- Purpose: holds a swivel castor under the bent corner of a trolley's side tube.
- Datum: y from the upright post's axis, z from the floor.
- Side tube, 25 mm: underside at z = 105, straight from y = 55 inwards. The post's outer side is at y = -12.5, straight above z = 172.5. A bend of 67.5 mm outside radius joins them.
- Castor: seat face at z = 100, M8 stem 16 mm long, on y = 7. Its 13 mm nut, 6.8 mm high, sits above on a spring washer 2 mm thick and 14.8 mm across.
- Load: 570 N upwards at the castor wheel, which trails 29 mm from the stem in any direction.
- Yearly need: 6,000.

The castor's stem comes up where the tube has already curved away, so the bracket must bridge the corner. An L does this: one leg under the lower run, one up the back of the post. Each leg is 80 mm long and reaches about 7 mm of straight tube beyond the bend.

The seat and the tube's underside are 5 mm apart, which fixes the thickness. It is S235 plate, 30 mm wide, laser cut and folded once with a 5 mm inside radius.

The 8.5 mm hole is 24.5 mm from the back face. That leaves the nut under the curve, with over 4 mm of air above it.

With the wheel trailing inwards and the legs' ends taken as pinned, the section at the hole sees 415 N × 48 mm = 20 N m, or 222 MPa against 235. The welded ends are stiffer than that, but the margin is thin. The twist from a wheel trailing sideways needs a test.

The model, in OpenSCAD:

```openscad
// Castor bracket. Its origin is where the back face and the underside meet: y = -17.5, z = 100 from the brief's datum.

$fn = 96;

TUBE_D = 25;
BRACKET_LEG = 80;
BRACKET_W = 30;
BRACKET_T = 5;
BRACKET_R = 5;
BRACKET_HOLE = 8.5;  // for the castor's M8 stem
CASTOR_Y = 7;
BRACKET_Y = -TUBE_D / 2 - BRACKET_T;

eps = 0.01;

// Square with its corner at the origin rounded
module rounded_corner(size, r) {
    hull() {
        translate([r, r]) circle(r = r);
        translate([r, 0]) square([size - r, size]);
        translate([0, r]) square([size, size - r]);
    }
}

module profile() {
    difference() {
        rounded_corner(BRACKET_LEG, BRACKET_R + BRACKET_T);
        translate([BRACKET_T, BRACKET_T]) rounded_corner(BRACKET_LEG, BRACKET_R);
    }
}

module bracket() {
    difference() {
        rotate([90, 0, 90])
            linear_extrude(height = BRACKET_W, center = true)
                profile();
        translate([0, CASTOR_Y - BRACKET_Y, -eps])
            cylinder(d = BRACKET_HOLE, h = BRACKET_T + 2 * eps);
    }
}

bracket();
```
